- The end of a removable hand crank that fits on a drive shaft behind a cabinet door.
- Shaft: 14 mm square, 17 mm long, its corners rounded to Ø18. Its end lies 33 mm behind the face of a round Ø30 port.
- Crank arm: a Ø12 steel rod, straight for its last 22 mm, then bent away to a radius of 125 mm. It needs 30 mm of room for knuckles in front of the port.
- Storage: two spring clips for a Ø28 shank, 56 mm apart.
- Torque: 3 N m in use, 25 N m if someone forces it.
- Yearly quantity: 300.

The clips ask for Ø28, which also passes the Ø30 port, so I turn the socket from Ø28 S235, a steel that welds well to the arm.

From the port's face to the root of the shaft's square is 33 + 17 = 50 mm. With a length of 86 mm, some 35 mm stand out in front, and the arm bends beyond that, clear of the knuckles.

The square hole is broached 14.2 mm across and 18 mm deep. A Ø14.5 pilot hole goes on to 24 mm and takes the chips. Over the corners the square measures 20.1 mm, which leaves a wall of 4 mm. Treated as a tube of that bore, it sees about 8 MPa at 25 N m.

The other end has a bore of Ø12.1, 20 mm deep, so the rod's straight end is held in line before it is welded. The rims are chamfered 1 mm, which helps the socket through the port.

CAD program (FreeCAD, mm):

```python
"""Crank socket."""

import FreeCAD as App
import Part
from FreeCAD import Vector

SQUARE = 14
CRANK_SOCKET = 86
CRANK_D = 28
CRANK_ROD = 12
END_PLAY = 0.2

SQUARE_LENGTH = 17
CRANK_SEAT, CRANK_BORE = 20, CRANK_ROD + 0.1
CRANK_SQUARE, CRANK_PILOT = (SQUARE + END_PLAY, SQUARE_LENGTH + 1), (14.5, 24)  # across and deep; the pilot hole takes the broach's chips

socket = Part.makeCylinder(CRANK_D / 2, CRANK_SOCKET)
socket = socket.makeChamfer(1, [e for e in socket.Edges if isinstance(e.Curve, Part.Circle)])

pilot = Part.makeCylinder(CRANK_PILOT[0] / 2, CRANK_PILOT[1])
square = Part.makeBox(
    CRANK_SQUARE[0], CRANK_SQUARE[0], CRANK_SQUARE[1],
    Vector(-CRANK_SQUARE[0] / 2, -CRANK_SQUARE[0] / 2, 0),
)
bore = Part.makeCylinder(CRANK_BORE / 2, CRANK_SEAT, Vector(0, 0, CRANK_SOCKET - CRANK_SEAT))

result = socket.cut(pilot).cut(square).cut(bore).removeSplitter()
Part.show(result)
```
